Each end of a transformer's outer winding needs a filler that holds the end turns back from the bobbin flange.

The winding space is 68.8 mm high. The wire is 2.22 mm thick and lies in three layers of 29 turns; as a helix, each layer is 30 wires high. The filler sits on an insulating barrier whose surface is 37.3 mm from the coil's centre at the sides and 57.9 mm at the back and, at the leads, in front. Left of the leads the front bulges to 60.7 mm, over the inner winding's tap leads. The filler may fill out to the winding's own surface, 44.4 mm at the sides and 69 mm at mid-front and mid-back.

Creepage to the inner winding runs round the barrier's edge and must exceed 5 mm. The inner winding's own filler gives exactly 5 mm, so this one must add to it.

Two sleeved leads, 2.9 mm thick, leave at the upper end through the front, 18.75 and 26.25 mm right of centre. The coil is soaked in resin afterwards. 20,000 a year.

The wire sets the width. Thirty wires of 2.22 mm are 66.6 mm high, which leaves 2.2 mm in the 68.8 mm space, or 1.1 mm per end. The margin is therefore 1 mm wide. Together with the inner winding's 5 mm, the creepage path becomes 6 mm.

It is insulating tape, wound up along with the layers, so it always reaches the same height as the wire and supports the end turns. A moulded ring could not go on between the flanges.

Two snips, 3.1 mm wide, let the sleeved leads through. They start 0.5 mm above the barrier, so some tape stays under each lead. In the snips the tape no longer insulates, and the sleeve and resin must do it.

Both ends get the same snips, so there is only one kind of margin to wind. At the lower end no lead passes and only resin fills them; the stiff wire bridges the 3.1 mm and keeps its 1 mm from the flange.

The model, in CadQuery:

```python
"""Secondary margin, for either end of the outer winding. The origin is on the coil's axis, at half the margin's width; the front is toward -Y."""

import cadquery as cq

BOBBIN_H = 74.4
TUBE_X = 27.4
TUBE_Y = 48
TUBE_R = 2.3
FLANGE_Y = 74.5
FLANGE_T = 2.8
PITCH = 7.5
COMB_W = 3.1
PRIMARY_BUILD, TAP_BUILD, TAP_R = 9.4, 12.2, 17
COIL_BUILD, END_BUILD, END_SAG, COIL_R = 17, 21, 6, 21
BARRIER_T = 0.5
SECONDARY_MARGIN = 1
COIL_H = BOBBIN_H - 2 * FLANGE_T
IN_X = -2 * PITCH
OUT_POLES = 2
OUT_X = 3 * PITCH


def row(count):
    """Places at the terminal pitch, about the middle."""
    return [(i - (count - 1) / 2) * PITCH for i in range(count)]


def outline(corners):
    """A wire through corners (u, v, radius)."""
    wire = cq.Wire.makePolygon([cq.Vector(u, v, 0) for u, v, _ in corners], close=True)
    for u, v, radius in corners:
        corner = min(wire.Vertices(), key=lambda p: (p.Center() - cq.Vector(u, v, 0)).Length)
        wire = wire.fillet2D(radius, [corner])
    return wire


def primary(height, tape):
    """The primary with so much tape on it. In front it bulges over the tap leads; beside them the secondary's inner lead lies on the tape."""
    x, y, radius = (size + PRIMARY_BUILD for size in (TUBE_X, TUBE_Y, TUBE_R))
    bulge = [(-x, -TUBE_Y - TAP_BUILD, TAP_R), (IN_X + PITCH, -TUBE_Y - TAP_BUILD, TAP_R), (OUT_X - PITCH, -y, TAP_R)]
    plan = outline(bulge + [(x, -y, radius), (x, y, radius), (-x, y, radius)])
    return cq.Workplane("XY").add(plan).toPending().offset2D(tape).extrude(height)


def secondary(height):
    """The secondary, solid; its ends bow out."""
    x, y, sag = TUBE_X + COIL_BUILD, TUBE_Y + END_BUILD, END_SAG
    return (
        cq.Workplane("XY")
        .moveTo(x, y - sag)
        .threePointArc((0, y), (-x, y - sag))
        .lineTo(-x, sag - y)
        .threePointArc((0, -y), (x, sag - y))
        .close()
        .extrude(height)
        .edges("|Z")
        .fillet(COIL_R)
    )


def make_secondary(height):
    return secondary(height).cut(primary(height, BARRIER_T)).translate((0, 0, -height / 2))


ring = make_secondary(SECONDARY_MARGIN)
former = TUBE_Y + PRIMARY_BUILD + BARRIER_T
x = OUT_X
poles = OUT_POLES

y0, y1 = -FLANGE_Y, -former - 0.5
slots = (
    cq.Workplane("XY")
    .pushPoints([(x + dx, (y0 + y1) / 2) for dx in row(poles)])
    .box(COMB_W, y1 - y0, 2 * COIL_H)
)

result = ring.cut(slots)
```
